Inside a toy robot's torso, a rod makes each arm swing against the leg on its side. Design that rod.

It joins two parallel acetal pins of 4.6 mm diameter, 78.4 mm apart. The lower pin sits on the hip hub, 13 mm from the hip axis, and rocks 15 degrees each way. There the rod has 3.4 mm of room along the pin, between a shoulder and an 8 mm washer. The upper pin sits on the shoulder crank, 10 mm from its axis, with 4 mm of room between the crank's lever and a rib of the shell. It is pushed into the rod sideways during assembly.

The shoulder has a friction joint that slips at about 0.2 N m, so the rod sees up to 20 N, in push and in pull. It works at one or two strokes a second, without grease. Each robot has two, so 200,000 a year.

Push is the critical case for a slender rod. I take a flat bar 6 mm wide and 3 mm thick, which leaves 0.4 mm of play in the 3.4 mm gap. With acetal at 2,700 MPa it buckles at π² x 2700 x 13.5/78.4² = 59 N, about three times the load. In pull, the eyes have 1.6 mm of wall round the bore, so 20/(2 x 1.6 x 3) = 2 MPa.

The pins are acetal too, and acetal on acetal is a poor dry pair: it wears faster than on steel, and it can squeak. Here it slides only a few millimetres a second, under 20/(4.6 x 2.2) = 2 MPa at most, so the wear stays slow, but the squeak remains a risk. If the first rods squeak, acetal with PTFE goes into the same mould. Injection moulding gives the bores without further work. They are 4.8 mm, 0.2 over the pins. That costs the arm about a degree of lost motion at each end, which a toy can bear.

The bar drafts both ways from its middle plane, so the rod has no wrong side. A 0.4 mm lead-in at each bore's mouths guides the crank's pin in.

The model, in CadQuery:

```python
"""Arm rod."""

import math
import cadquery as cq

PLAY = 0.2
DRAFT = 1.0
EASE = 0.7


def turned(a, b, degrees):
    c, s = math.cos(math.radians(degrees)), math.sin(math.radians(degrees))
    return a * c - b * s, a * s + b * c


SHOULDER_Z = 230
HIP_Z = 148
HIP_LEVER, ARM_LEVER, LEVER_TILT, ROD_PIN_D, ROD_EYE_D, ROD_X = 13, 10, 17, 4.6, 8, (19.8, 22.8)
HIP_PIN, ARM_PIN = turned(-HIP_LEVER, 0, -LEVER_TILT), turned(ARM_LEVER, 0, -LEVER_TILT)
ROD_RUN = (ARM_PIN[0] - HIP_PIN[0], SHOULDER_Z + ARM_PIN[1] - HIP_Z - HIP_PIN[1])


def boss_d(d, depth):
    """A drafted boss's diameter so far from its tip."""
    return d + 2 * depth * math.tan(math.radians(EASE))


long = math.hypot(*ROD_RUN)
eye = ROD_EYE_D
shank = 6
thick = ROD_X[1] - ROD_X[0]
bore = ROD_PIN_D + PLAY

mouth = boss_d(bore, thick / 2) / 2

eyes = (
    cq.Workplane("XY")
    .pushPoints([(0, 0), (long, 0)])
    .circle(eye / 2)
    .extrude(thick / 2, taper=DRAFT)
)
bar = (
    cq.Workplane("XY")
    .center(long / 2, 0)
    .rect(long, shank)
    .extrude(thick / 2, taper=DRAFT)
)
link = eyes.union(bar).mirror("XY", union=True)

# narrowest at the parting plane, chamfered at both mouths
pin_hole = (
    cq.Workplane("XZ")
    .polyline([
        (0, -thick / 2),
        (mouth + 0.4, -thick / 2),
        (mouth, 0.4 - thick / 2),
        (bore / 2, 0),
        (mouth, thick / 2 - 0.4),
        (mouth + 0.4, thick / 2),
        (0, thick / 2),
    ])
    .close()
    .revolve(360, (0, 0), (0, 1))
)
for x in (0, long):
    link = link.cut(pin_hole.translate((x, 0, 0)))

result = link
```
